A 2 g servo tilts the camera of a toy-sized drone through this gear, of which 30,000 a year are needed. The servo's shaft is 2.6 mm in diameter with a flat 1.0 mm from its axis, stands 2.5 mm out of the case, and has a hole in its end for a 1.4 mm screw with a 2.7 mm head. The driven sector has 32 teeth of module 0.5, 20° pressure angle, thinned by 0.05 mm; it is 1.5 mm wide, its axis is 15 mm from the shaft, and its teeth lie 1.9 to 3.4 mm from the servo's case. At assembly one of its teeth points straight at the shaft, whose flat faces away from it: seen from the shaft's end, the flat's normal lies 12° anticlockwise of the line that runs from the sector's axis through the shaft's. The gear must not rub on the case, and nothing but the screw's head may stand more than 3.6 mm from it. The servo gives 15 mN m at its peak and turns the gear to and fro through 137°, dry, indoors.

Centres and sector fix the tooth count: 2 × 15 / 0.5 − 32 = 28. Acetal runs dry against a plastic sector, and injection moulding gives finished teeth. The peak torque puts 15 / 7 = 2.1 N on a tooth 1.4 mm wide, about 9 MPa at its root.

The teeth are thinned by 0.05 mm like the sector's, so the pair has 0.1 mm of play and does not bind if the centres close up slightly.

The toothed disc sits at the outer end of a 4.6 mm boss. At 3.2 mm long, the boss reaches back along the shaft and stops 0.3 mm short of the case. Its flatted bore is 0.02 mm tight all round, to take up play, with a chamfer to start it on the shaft. A 1 mm web closes the outer end, and the screw pulls it against the shaft's tip. The gate is on the outer face, inside the teeth, so no tooth carries a scar. That face lies 3.5 mm from the case, and a scar of 0.1 to 0.3 mm on the flat could pass the 3.6 mm allowed. The gate therefore stands in a dimple 1.5 mm wide and 0.5 mm deep, 4 mm from the axis, where its scar ends at least 0.2 mm below the face; 0.9 mm of the disc remains beneath it.

The model, in FreeCAD:

```python
"""Pinion. z = 0 is its outer face, 3.5 mm from the servo's case, and z points toward the case."""

from math import acos, cos, pi, radians, sin, sqrt, tan

import FreeCAD as App
import Part
from FreeCAD import Vector

DRAFT = 0.7
WALL = 1.0
MODULE = 0.5
PINION_TEETH = 28
BACKLASH = 0.05
MESH_RISE = 12  # degrees between the flat's normal and the line of centres
GEAR_WIDTH = 1.5
SPLINE_D = 2.6
SPLINE_FLAT = 1.0
CLEAR_D = 1.6


def post(at, d, start, end, draft=DRAFT):
    """A round boss or pin along z, of diameter d at start, narrowing toward end by the draft."""
    way = Vector(0, 0, 1 if end > start else -1)
    foot, length = Vector(*at, start), abs(end - start)
    if not draft:
        return Part.makeCylinder(d / 2, length, foot, way)
    return Part.makeCone(d / 2, d / 2 - length * tan(radians(draft)), length, foot, way)


def tooth_outline(teeth, phase):
    """Points round the involute teeth, flank by flank; tooth 0 stands at the angle phase."""
    pitch = MODULE * teeth / 2
    base, root, tip = pitch * cos(radians(20)), pitch - 1.25 * MODULE, pitch + MODULE
    involute = lambda r: tan(acos(min(base / r, 1))) - acos(min(base / r, 1))
    half = lambda r: (pi * MODULE / 2 - BACKLASH) / (2 * pitch) + involute(pitch) - involute(r)
    radii = (root, (root + pitch) / 2, pitch, (pitch + tip) / 2, tip)
    polar = lambda r, a: Vector(r * cos(a), r * sin(a), 0)
    return [[polar(r, radians(phase) + 2 * pi * n / teeth + s * half(r)) for r in radii[::-s]] for n in range(teeth) for s in (-1, 1)]


def gear_face(teeth, phase):
    """A gear's face at z = 0."""
    flanks = tooth_outline(teeth, phase)
    edges = []
    for flank, following in zip(flanks, flanks[1:] + flanks[:1]):
        curve = Part.BSplineCurve()
        curve.interpolate(flank)
        edges.append(curve.toShape())
        edges.append(Part.LineSegment(flank[-1], following[0]).toShape())
    return Part.Face(Part.Wire(edges))


def spline_face(z, grow=0.0):
    """The servo's flatted output shaft."""
    r, x = SPLINE_D / 2 + grow, SPLINE_FLAT + grow
    y = sqrt(r**2 - x**2)
    top, bottom = Vector(x, y, z), Vector(x, -y, z)
    arc = Part.Arc(top, Vector(-r, 0, z), bottom).toShape()
    flat = Part.LineSegment(bottom, top).toShape()
    return Part.Face(Part.Wire([arc, flat]))


PINION_LENGTH = 3.2


def make_pinion():
    pinion = gear_face(PINION_TEETH, MESH_RISE + 180 / PINION_TEETH).extrude(Vector(0, 0, GEAR_WIDTH - 0.1))
    pinion = pinion.fuse(post((0, 0), 4.6, 0, PINION_LENGTH)).removeSplitter()
    pinion = pinion.cut(spline_face(WALL, -0.02).extrude(Vector(0, 0, PINION_LENGTH)))
    pinion = pinion.cut(post((0, 0), CLEAR_D, 0, WALL, 0))
    pinion = pinion.cut(post((4, 0), 1.5, 0, 0.5))  # the gate's dimple, which keeps its scar below the face
    pinion = pinion.cut(post((0, 0), SPLINE_D + 0.5, PINION_LENGTH, PINION_LENGTH - 0.6, 45))
    return pinion.removeSplitter()


result = make_pinion()
Part.show(result)
```
